- Keeps fingers, tools and loose screws off a live power board in a drone's hub: 44.4 V, 320 A for seconds.
- Datum: centre of the board's top face. The board is 120 x 96 mm, with M3 screws at (±54, ±42).
- Four arm sockets, 21 x 10 mm and 20 high, at (±36, ±22). Two small ones, 10.2 x 5.2 mm and 10 high, at (±30, 0). All are plugged and unplugged from above with the cover on; the plugs' tops are at 27 mm on the arm sockets and 17 mm on the small ones.
- Two M6 battery terminals, 16 mm square, at (±11, 32). Their lugs have bare barrels, 9.5 mm thick, and reach 17.3 mm high and out to y = 54; the leads leave toward +y.
- It must pass a 144 x 124 mm hatch for service.
- Dry, warm and vibrating; 2,000 a year.

A short here has the whole battery behind it, so the cover must insulate and must not feed a flame. That points to flame-retardant polycarbonate, moulded with 1.8 mm walls.

Most of the board needs little height, so the main roof is at 11 mm. The lugs stand higher, so a hood over the terminals rises to 21 mm and leaves about 2 mm above them. A notch in the +y wall, 36 mm wide, lets both leads out. Alone, it would leave the battery's poles unguarded: the lugs' bare barrels stand 6 mm out of the hood, and the 12.5 mm between them would let a finger or a loose screw in to terminals only 6 mm apart. So a rib at x = 0 parts the poles, from the hood's back wall to its front. The widest way in past it, under a barrel, is less than 10 mm across, too narrow for a 12 mm finger, and a screw that slips in touches one pole only. The rib is 1.2 mm thick at its foot and 1.5 mm at the hood's roof, where a sink mark would be out of sight. It ends 0.2 mm above the board, so that the cover seats on its wells.

The rib can't guard the barrels outside the hood, where a tool could still bridge them. The designer of the battery leads is therefore asked for a heat-shrink sleeve on each barrel, at most 0.6 mm thick, that runs on over the lead's insulation. The notch clears the bare barrels by 1.2 mm, and so the sleeves by 0.6 mm, to keep them from chafing.

Each socket has its own window, 1 mm larger all round, so a plug goes in without baring its neighbours. The small plugs end at 17 mm, so the main roof at 11 mm leaves 6 mm of them to hold. A roof at 16 mm would leave 1 mm, too little to grip, and they would be pulled out by their leads. The screws sit at the bottom of four wells, on 2 mm floors, and clamp cover and board together. The skirt ends level with the board's top face, 0.6 mm outside its edge. At 124.8 x 100.8 mm the cover passes the hatch. Walls, wells and rib draw along one axis, with inside corners rounded but for the rib's, which carry no load.

CAD program (FreeCAD, mm):

```python
"""Board cover."""

import math
import FreeCAD as App
import Part
from FreeCAD import Vector

DRAFT = 1.5
COVE = 0.8  # radius at the hood's root, outside; the corners inside the cover get a third of the wall
CLEAR = {3: 3.4, 4: 4.5, 5: 5.5, 6: 6.6}  # clearance holes
SIDES = (1, -1)
PDB_HOLES = (54, 42)
PDB_SIZE = (120, 96)
ARM_PLUGS, AUX_PLUGS = (36, 22), ((-30, 0), (30, 0))  # XT90 at four corners; XT30 for pump and regulator
XT90, XT30 = (21, 10, 20, 10.9, 6), (10.2, 5.2, 10, 5, 2.7)  # length, width, height, pin pitch, hole
TERMINALS = ((-11, 32), (11, 32))
COVER_H, COVER_WALL, HOOD = 11, 1.8, (22, 21, 48, 21)  # the roof leaves 6 of the small plugs to grip; hood over the terminals: half width, from and to, height


def lean(height, draft):
    return abs(height) * math.tan(math.radians(draft))


def post(x, y, z0, z1, d, draft=0):
    """An upright round, d across at z0, that narrows toward z1."""
    if not draft:
        return Part.makeCylinder(d / 2, z1 - z0, Vector(x, y, z0))
    return Part.makeCone(d / 2, d / 2 - lean(z1 - z0, draft), z1 - z0, Vector(x, y, z0))


def rounded(x0, x1, y0, y1, z, r):
    """A rectangular wire at height z, with corners of radius r."""
    centres = [(x1 - r, y0 + r, -90), (x1 - r, y1 - r, 0), (x0 + r, y1 - r, 90), (x0 + r, y0 + r, 180)]
    arcs = []
    for x, y, start in centres:
        angles = [math.radians(start + turn) for turn in (0, 45, 90)]
        arcs.append([Vector(x + r * math.cos(a), y + r * math.sin(a), z) for a in angles])
    edges = []
    for k, arc in enumerate(arcs):
        edges.append(Part.LineSegment(arcs[k - 1][2], arc[0]).toShape())
        edges.append(Part.Arc(*arc).toShape())
    return Part.Wire(edges)


def block(x0, x1, y0, y1, z0, z1, draft=0, r=0):
    """A box with upright corners of radius r, that narrows toward z1."""
    by = lean(z1 - z0, draft)
    if r:
        low = rounded(x0, x1, y0, y1, z0, r)
        high = rounded(x0 + by, x1 - by, y0 + by, y1 - by, z1, r - by)
        return Part.makeLoft([low, high], True, True)
    # a wedge narrows along y, so it is drawn lying down and then stood up
    wedge = Part.makeWedge(x0, z0, -y1, -y1 + by, x0 + by, x1, z1, -y0, -y0 - by, x1 - by)
    wedge.rotate(Vector(0, 0, 0), Vector(1, 0, 0), 90)
    return wedge


def level(edge, z):
    """Whether an edge lies at height z."""
    return all(abs(v.Z - z) < 0.01 for v in edge.Vertexes)


def at_hood(edge):
    """Whether an edge lies within the hood's outline."""
    half, start, end, _ = HOOD
    centre = edge.CenterOfMass
    return abs(centre.x) < half and start < centre.y < end


def coved(room, r=COVE):
    """The room with the corners along its ceilings rounded."""
    roof, top = COVER_H - COVER_WALL, HOOD[3] - COVER_WALL
    return room.makeFillet(r, [e for e in room.Edges if level(e, top) or (level(e, roof) and not at_hood(e))])


def corners(x, y):
    return [(sx * x, sy * y) for sx in SIDES for sy in SIDES]


def pdb_plugs():
    """Place and size of each socket on the distribution board."""
    return [(spot, XT90) for spot in corners(*ARM_PLUGS)] + [(spot, XT30) for spot in AUX_PLUGS]


def board_cover_form(wall=0):
    x, y = (size / 2 + COVER_WALL + 0.6 - wall for size in PDB_SIZE)
    half, start, end, high = HOOD
    body = block(-x, x, -y, y, 0, COVER_H - wall, DRAFT, r=7 - wall)
    hood = block(wall - half, half - wall, start + wall, end - wall, 8, high - wall, DRAFT, r=3 - wall)
    return body.fuse(hood).removeSplitter()


def board_cover_wells():
    return [post(x, y, 2, COVER_H + 1, 6.4, -1) for x, y in corners(*PDB_HOLES)]


def board_cover_notch():
    """Clears the lugs' barrels and their heat-shrink sleeves."""
    return block(TERMINALS[0][0] - 7, TERMINALS[1][0] + 7, PDB_SIZE[1] / 2 - 4, PDB_SIZE[1], -1, HOOD[3] - 2.5, 3)


def board_cover_rib():
    """Parts the battery's poles, from the hood's roof to just above the board; it hangs from that roof and the hood's back wall, and its front end stands free in the notch."""
    _, start, end, high = HOOD
    return block(-0.6, 0.6, start + 1, end - 1, 0.2, high - 1, -0.5)


def make_board_cover():
    room = board_cover_form(COVER_WALL)
    room = room.cut([post(x, y, 0, COVER_H - 1, 9.4, -1) for x, y in corners(*PDB_HOLES)]).removeSplitter()

    cover = board_cover_form()
    cover = cover.makeFillet(COVE, [e for e in cover.Edges if level(e, COVER_H) and at_hood(e)])
    cover = cover.cut(coved(room, COVER_WALL / 3))
    cover = cover.cut(board_cover_wells() + [post(x, y, 0, 3, CLEAR[3]) for x, y in corners(*PDB_HOLES)] + [board_cover_notch()])
    cover = cover.cut([block(x - size[0] / 2 - 1, x + size[0] / 2 + 1, y - size[1] / 2 - 1, y + size[1] / 2 + 1, COVER_H - 3, COVER_H + 1) for (x, y), size in pdb_plugs()])
    cover = cover.fuse(board_cover_rib())  # after the notch, which would cut it short
    return cover.removeSplitter()


result = make_board_cover()
Part.show(result)
```
